- The upper end stop of a powered lift: a rising sleeve strikes it if the drive overruns.
- It sits on the end of a fixed 30 mm post, which has an M12 thread. Datum: that end face.
- The sleeve slides on the post. It has a recess 43 across whose flat floor meets the stop; the floor's hole is 35 across at its edge.
- A moving deck comes down to 12 above the datum, and nothing may touch it.
- The drive can push with 67 kN at its peak, shared by two such stops: 33 kN each.
- 400 a year.

The stop must be wider than the sleeve's hole but enter its recess, so its diameter lies between 35 and 43. I take 40, which leaves 1.5 mm all round. The ring that touches is then 40 outside and 35 inside, 295 mm². At 33 kN it sees 112 MPa, which suits C45.

It is 9 mm thick. An M12 countersunk screw holds it down against the sleeve. Round the screw's head the shear is 33,000/(π × 26.9 × 9) = 43 MPa. The screw itself takes 33,000/84 = 393 MPa in tension, which class 8.8 bears. Its head is flush, so the whole stop ends 3 mm below the deck's lowest position.

Turning from bar gives everything in one chucking. The lower edge stays sharp to keep the full contact ring. Only the upper edge has a 1 mm chamfer. The finish is blackened.

CAD program (CadQuery, mm):

```python
"""Stop washer."""

import cadquery as cq

CLEAR = {3: 3.4, 4: 4.5, 5: 5.5, 6: 6.6, 8: 9, 10: 11, 12: 13.5}  # clearance holes
SUNK = 2.24  # a countersunk head's diameter, in thread diameters
STOP_WASHER = (40, 9)


def turned(points):
    """A round piece from its half section (radius, z), revolved about z."""
    return cq.Workplane("XZ").polyline(points).close().revolve(360, (0, 0, 0), (0, 1, 0))


def washer_section(outer, thick, d):
    """Countersunk for a screw of diameter d."""
    r, bore, sink = outer / 2, CLEAR[d] / 2, SUNK * d / 2
    return [(bore, 0), (r, 0), (r, thick - 1), (r - 1, thick), (sink, thick), (bore, thick - sink + bore)]


section = washer_section(*STOP_WASHER, 12)

result = turned(section)
```
